A battery robot charges at 35 A and 29 V for about 15 minutes at a time, many times a day, through two of these pieces, so 2,400 are needed a year. Each sits in a plastic socket floor, in a 7 mm bore 6 mm deep, 24 mm from its twin; the floor around them is 55 × 23 mm. A sprung pad on the dock presses on the front, up to 2.5 mm off centre, and behind the floor the charging lead ends in a ring terminal for a 6 mm stud, 1.2 mm thick. The hall is dusty, and the joint to the lead must not loosen when the lead is pulled or turned.

Everything about this piece is round, and it must carry current and a thread: I turn it from free-cutting brass in one piece. Silver plate, 5 µm thick, keeps the resistance low where the pad touches, because tarnished silver still conducts.

The head is 16 mm across, so a pad 2.5 mm off centre still lands well on it, and 8 mm of plastic remains between the two heads. It stands 3 mm above the floor, with a chamfered edge that the pad can ride over.

A knurled seat, 0.05 mm over the bore, is pressed in and stops the piece from turning when the nut is tightened.

The M6 stud reaches 17 mm behind the head. Bore, washer, two thin nuts and terminal take 14.8 mm of that, and the terminal is clamped between metal faces, not against plastic. The thinnest section, the 4.6 mm relief behind the seat, carries 35 / 16.6 = 2.1 A/mm².

The part in CadQuery (millimetres):

```python
"""Contact."""

import cadquery as cq

CONTACT_D = 16
CONTACT_HEAD = 3
CONTACT_STUD = 17
CONTACT_THREAD = 6
CONTACT_SEAT = 7
CONTACT_SEAT_L = 6
LEAD_IN = 0.5

CONTACT_STEP, CONTACT_RELIEF = 0.2 - CONTACT_SEAT_L, -1.4 - CONTACT_SEAT_L
CONTACT_SECTION = [(CONTACT_THREAD / 2 - 0.6, -CONTACT_STUD), (CONTACT_THREAD / 2, 0.6 - CONTACT_STUD), (CONTACT_THREAD / 2, CONTACT_RELIEF), (CONTACT_THREAD / 2 - 0.7, CONTACT_RELIEF),
                   (CONTACT_THREAD / 2 - 0.7, CONTACT_STEP), (CONTACT_SEAT / 2 - 0.2, CONTACT_STEP), (CONTACT_SEAT / 2 + 0.025, CONTACT_STEP + 0.4),
                   (CONTACT_SEAT / 2 + 0.025, 0), (CONTACT_D / 2, 0), (CONTACT_D / 2, CONTACT_HEAD - LEAD_IN), (CONTACT_D / 2 - LEAD_IN, CONTACT_HEAD)]
points = [(0, -CONTACT_STUD), *CONTACT_SECTION, (0, CONTACT_HEAD)]

result = cq.Workplane("XZ").polyline(points).close().revolve(360, (0, 0, 0), (0, 1, 0))
```
